This is the opening floor of a pool robot's filter basket, through which water also enters. Datum: the basket's middle, at the lower edge of its frame; y points to the rear, z up.

- Frame edge: 176 x 102 mm, corners cut by 15.
- Hinge clips on the frame: x = ±45, y = 57, z = -1.25; 3.2 mm wide, bore 4.3, open to the rear through a 3.4 mm throat. Swing 125 degrees.
- Front wall: outside at y = -51.9, with a sill at z = 10.5 to catch on. A finger opens it.
- Intake chimney: 145 x 30 mm outside, up to z = 5.5; round it a step 3.1 mm wide at z = -2.5, on which the floor must shut.
- Two springs push up at x = ±82.5; inside diameter 9.2.
- A rubber flap, 146 x 34 mm, closes the inlet; three 5 mm plugs, 50 apart, at y = -12, for a 2.5 mm wall.
- Load 35 N; debris must not fall back.
- 60,000 a year.

The clasp has to bend, so I mould the floor in polypropylene. It is a plate 2.5 mm thick that closes the frame's edge, with two 4 mm pins for the clips.

Of the 35 N the clasp carries 35 x 57 / 108 = 18 N. It is a tongue 12 mm wide and about 2 mm thick, whose barb reaches 1.6 mm over the sill. Opening it bends some 11 mm of tongue, a strain of 1.5 x 2 x 1.6 / 11² = 4%, which polypropylene takes for a moment.

A neck slips over the chimney with 0.8 mm of room a side, and the plate round it lies on the step by about 2.3 mm, so suction closes the joint. The neck rises 27.5 mm above the plate, and debris settles round it instead of over the hole. Its top has an opening of 138 x 21 mm and three holes for the flap. Two short studs below reach into the springs, so these can't slip off sideways.

The tool parts through the hinge pins, and the core reaches under the barb through a window in the plate.

CAD program (build123d, mm):

```python
"""Basket floor. Its origin lies 44.5 below the brief's datum, so the frame's lower edge is at z = 44.5."""

import math
from build123d import *

WALL = 2.5
DRAFT = 1
FINE_DRAFT = 0.6  # the clasp's sides
SIDES = (1, -1)
INTAKE = (140, 25)
PLUG_D = 5
SPRING_X = 82.5
RIM_Z = 213
BASKET_HIGH, BASKET_LOW, BASKET_BOTTOM, BASKET_CHAMFER = (204, 130), (176, 102), 44.5, 15
SILL_Z = 55
DOOR_HINGE_X = 45
DOOR_HINGE_OUT = 6
DOOR_HEEL = 8
DOOR_PIN_D = 4
CLASP_W = 12
CLASP_BARB = 1.6
INLET_TOP = 72
VALVE_PEG_X = (-50, 0, 50)
ACROSS = Plane.YZ  # sketches of (y, z), drawn out along x


def lean(height, angle=DRAFT):
    return abs(height) * math.tan(math.radians(angle))


def outline(corners, inset=0.0):
    """A closed outline through corners (u, v) or (u, v, radius), moved in by inset."""
    spots = [Vector(c[0], c[1]) for c in corners]
    turn = math.copysign(1, sum(a.cross(b).Z for a, b in zip(spots, spots[1:] + spots[:1])))
    ends = []
    for k, corner in enumerate(corners):
        come, go = (spots[k] - spots[k - 1]).normalized(), (spots[(k + 1) % len(spots)] - spots[k]).normalized()
        left, bend = Vector(-come.Y - go.Y, come.X + go.X), math.copysign(1, come.cross(go).Z)
        at = spots[k] + left * (turn * inset / (1 + come.dot(go)))
        if len(corner) < 3 or not corner[2]:
            ends.append((at,))
            continue
        r, half = max(corner[2] - inset * turn * bend, 0.3), math.acos(come.dot(go)) / 2
        ends.append((at - come * r * math.tan(half), at + (go - come).normalized() * r * (1 / math.cos(half) - 1), at + go * r * math.tan(half)))
    edges = []
    for here, there in zip(ends, ends[1:] + ends[:1]):
        edges += [Edge.make_three_point_arc(*here)] if len(here) == 3 else []
        edges.append(Edge.make_line(here[-1], there[0]))
    return Wire(edges)


def oblong(w, h, r=0, at=(0, 0)):
    return [(at[0] + a * w / 2, at[1] + b * h / 2, r) for a, b in ((1, -1), (1, 1), (-1, 1), (-1, -1))]


def spanning(u0, u1, v0, v1, r=0):
    return oblong(abs(u1 - u0), abs(v1 - v0), r, ((u0 + u1) / 2, (v0 + v1) / 2))


def both_sides(half):
    return [*half, *[(-c[0], *c[1:]) for c in reversed(half) if c[0]]]


def stack(levels, plane=Plane.XY):
    """Straight walls between outlines, each (height, wire)."""
    return Solid.make_loft([wire.moved(plane.offset(h).location) for h, wire in levels], ruled=True)


def prism(corners, start, end, draft=0.0, inset=0.0, plane=Plane.XY):
    """An outline drawn out from start to end; it narrows on the way by draft."""
    if not draft:
        return Solid.extrude(Face(outline(corners, inset)).moved(plane.offset(start).location), plane.z_dir * (end - start))
    return stack([(start, outline(corners, inset)), (end, outline(corners, inset + lean(end - start, draft)))], plane)


def peg(at, d, start, end, draft=FINE_DRAFT, plane=Plane.XY):
    """A boss or core pin of diameter d at start, which narrows toward end."""
    foot = Plane(plane.from_local_coords((*at, start)), x_dir=plane.x_dir, z_dir=plane.z_dir * math.copysign(1, end - start))
    return Solid.make_cone(d / 2, d / 2 - lean(end - start, draft), abs(end - start), foot) if draft else Solid.make_cylinder(d / 2, abs(end - start), foot)


def blade(side, x0, x1, root, tip):
    """A side outline of (y, z) that lies between x0 and x1 at height root, and thins toward height tip."""
    return prism(side, x0 - 1, x1 + 1, plane=ACROSS) & prism(spanning(x0, x1, -400, 400), root, tip, FINE_DRAFT)


def pair(*solids):
    """Each solid and its mirror image on the robot's other side."""
    return [s for solid in solids for s in (solid, solid.mirror(ACROSS))]


def basket_corners(z, depth=0.0):
    """The eight corners of the basket's wall at height z, depth under its outside."""
    share = (z - BASKET_BOTTOM) / (RIM_Z - BASKET_BOTTOM)
    x, y = [(low + (high - low) * share) / 2 - depth for low, high in zip(BASKET_LOW, BASKET_HIGH)]
    cut = BASKET_CHAMFER - depth * (2 - math.sqrt(2))
    return both_sides([(x - cut, -y), (x, cut - y), (x, y - cut), (x - cut, y)])


DOOR_Y, DOOR_Z = BASKET_LOW[1] / 2 + DOOR_HINGE_OUT, BASKET_BOTTOM - WALL / 2
CLASP_Y = -basket_corners(SILL_Z + 6)[3][1] - 0.3
VALVE_PEG_Y = -INTAKE[1] / 2 + 0.5


def clasp_window():
    return spanning(-CLASP_W / 2 - 0.3, CLASP_W / 2 + 0.3, CLASP_Y - 0.2, CLASP_Y + 2.6)


def inlet_plan():
    return oblong(INTAKE[0] + 6.6, INTAKE[1] + 6.6, 6)


low = BASKET_BOTTOM - WALL
neck, sill = inlet_plan(), -basket_corners(SILL_Z)[3][1]
clasp = [(CLASP_Y - 2.2, low), (CLASP_Y - 0.2, low), (CLASP_Y, SILL_Z + 0.3), (sill + CLASP_BARB, SILL_Z + 0.3), (sill + CLASP_BARB, SILL_Z + 1), (CLASP_Y - 0.2, SILL_Z + 6), (CLASP_Y - 1.8, SILL_Z + 6)]
with BuildPart() as floor:
    add([prism(basket_corners(BASKET_BOTTOM), low, BASKET_BOTTOM), prism(spanning(-CLASP_W / 2 - 4, CLASP_W / 2 + 4, CLASP_Y - 2.2, -40), low, BASKET_BOTTOM)])
    add(pair(prism(spanning(DOOR_HINGE_X - 6, DOOR_HINGE_X + 6, 40, DOOR_Y + DOOR_HEEL), low, BASKET_BOTTOM)))
    add(pair(prism(spanning(DOOR_HINGE_X - 1.8, DOOR_HINGE_X + 1.8, DOOR_Y - 7.6, DOOR_Y + DOOR_HEEL + 1), low - 1, BASKET_BOTTOM + 1)) + [prism(clasp_window(), low - 1, BASKET_BOTTOM + 1)], mode=Mode.SUBTRACT)
    add(pair(peg((DOOR_Y, DOOR_Z), DOOR_PIN_D, DOOR_HINGE_X - 5, DOOR_HINGE_X + 5, 0, ACROSS)))
    add(blade(clasp, -CLASP_W / 2, CLASP_W / 2, low - 1, SILL_Z + 7))
    # inlet neck, which slips over the chimney of the chassis, shuts on its step and carries the valve flap
    add([prism(neck, BASKET_BOTTOM - 1, INLET_TOP, DRAFT, -2.2)] + [peg((s * SPRING_X, 0), 4, low + 1, low - 4, 3) for s in SIDES])
    add([prism(neck, low - 1, INLET_TOP - WALL, DRAFT), prism(spanning(-INTAKE[0] / 2 + 1, INTAKE[0] / 2 - 1, VALVE_PEG_Y + 4.5, INTAKE[1] / 2 + 1, 3), INLET_TOP - 4, INLET_TOP + 1)], mode=Mode.SUBTRACT)
    add([peg((x, VALVE_PEG_Y), PLUG_D, INLET_TOP - 4, INLET_TOP + 1, 0) for x in VALVE_PEG_X], mode=Mode.SUBTRACT)

result = floor.part
```
